- Make the turning hub of a vehicle's drive wheel, 240 a year.
- Positions along the axle are from the tyre's middle, inboard positive.
- Tyre: 160 mm across, 58 mm wide, on a steel band of 140 mm bore.
- Bearings 80 × 100 × 10 mm at −14 to −4 and 8 to 18; only their inner rings stand still.
- Shaft seal 85 × 100 × 9 mm at 19 to 28, turning with the hub.
- A cap brings the torque from outboard: 130 mm spigot seating at −23, a 144 mm rim outside −29, six M5 screws on 114 mm.
- Standing flange, 119 mm across, from 31 inward; fork cheek from 38.
- Loads: up to 3,800 N down and 1,000 N sideways at the tread; 80 N m peak torque, both ways.
- Floor dust must stay out of the bearings.

The tyre's bore and the bearings leave a ring 20 mm thick, which gives room for the cap's threads. Everything is round, so it is turned from S355 tube.

The load travels round the outer rings, so they must not creep. Both seats are ground to 99.99 mm in one holding, a grip of 0.01 mm. A 96 mm land between them gives each bearing a shoulder. The inboard seat runs on to 29 mm and takes the seal too.

Peak torque puts 80 / 0.07 = 1,140 N on the tyre's band. It is pressed with 0.09 mm over a knurl, up to a 144 mm lip. The cap's rim closes the other side.

The cap centres in a recess 6 mm deep, and six M5 threads hold it with 80 / 0.057 / 6 = 234 N on each. The inboard mouth, 122 mm wide, reaches 1 mm over the standing flange, a narrow gap in front of the seal.

The model, in FreeCAD:

```python
"""Wheel hub. The tyre's band is pressed over a knurl up to the lip; the cap keeps it from coming off."""

import math
import FreeCAD as App
import Part
from FreeCAD import Vector

PITCH = {3: 0.5, 4: 0.7, 5: 0.8, 6: 1, 8: 1.25, 10: 1.5, 12: 1.75}  # ISO 261 coarse
GRIP = 0.01
TYRE_W = 58
RIM_D, TYRE_GRIP, RIM_LIP = 140, 0.09, (144, 3)
HUB_BEARING = (80, 100, 10)
HUB_BEARING_U = (-14, 8)
CAP_D = 130
CAP_RECESS = 6
CAP_PCD = 114
SPINDLE_FLANGE = 119
DOWN = Vector(0, 0, -1)


def polar(d, angles, z=0):
    return [Vector(d / 2 * math.cos(math.radians(a)), d / 2 * math.sin(math.radians(a)), z) for a in angles]


def spaced(count, first=0):
    return [first + k * 360 / count for k in range(count)]


def turned(start, outside, bore=(), edge=0.5):
    """Half section of a turned piece from z = start; outside and bore are (diameter, up to z). Its outer corners get a lead-in."""
    def stairs(steps):
        return [Vector(d / 2, 0, h) for (d, z), before in zip(steps, [start] + [z for _, z in steps]) for h in (before, z)]

    ring = stairs(outside) + stairs(bore or [(0, outside[-1][1])])[::-1]
    corners = []
    for before, here, after in zip(ring[-1:] + ring, ring, ring[1:] + ring[:1]):
        a, b = here - before, after - here
        cut = min(edge, 0.6 * a.Length, 0.6 * b.Length)
        if cut > 0.1 and here.x and a.cross(b).y < 0:
            corners += [here - a * (cut / a.Length), here + b * (cut / b.Length)]
        else:
            corners.append(here)
    return Part.Face(Part.makePolygon(corners + corners[:1]))


def tapped(d, depth):
    """A blind tapped hole from z = 0 downward, drilled three pitches deeper."""
    thread = Part.makeCylinder(d / 2, depth, Vector(0, 0, 0), DOWN)
    drill = Part.makeCylinder((d - PITCH[d]) / 2, depth + 3 * PITCH[d], Vector(0, 0, 0), DOWN)
    return thread.fuse(drill).removeSplitter()


CAP_U = CAP_RECESS - TYRE_W / 2

seat, wide, lip = HUB_BEARING[1] - GRIP, HUB_BEARING[2], TYRE_W / 2 + RIM_LIP[1]
section = turned(
    -TYRE_W / 2,
    [(RIM_D + TYRE_GRIP, TYRE_W / 2), (RIM_LIP[0], lip)],
    [(CAP_D, CAP_U), (seat, HUB_BEARING_U[0] + wide), (HUB_BEARING[1] - 4, HUB_BEARING_U[1]), (seat, TYRE_W / 2), (SPINDLE_FLANGE + 3, lip)],
    edge=0.8,
)
hub = section.revolve(Vector(0, 0, 0), Vector(0, 0, 1), 360)

hole = tapped(5, 12)
upward = App.Rotation(Vector(1, 0, 0), 180)
hub = hub.cut([hole.transformed(App.Placement(spot, upward).toMatrix()) for spot in polar(CAP_PCD, spaced(6), CAP_U)])

result = hub
Part.show(result)
```
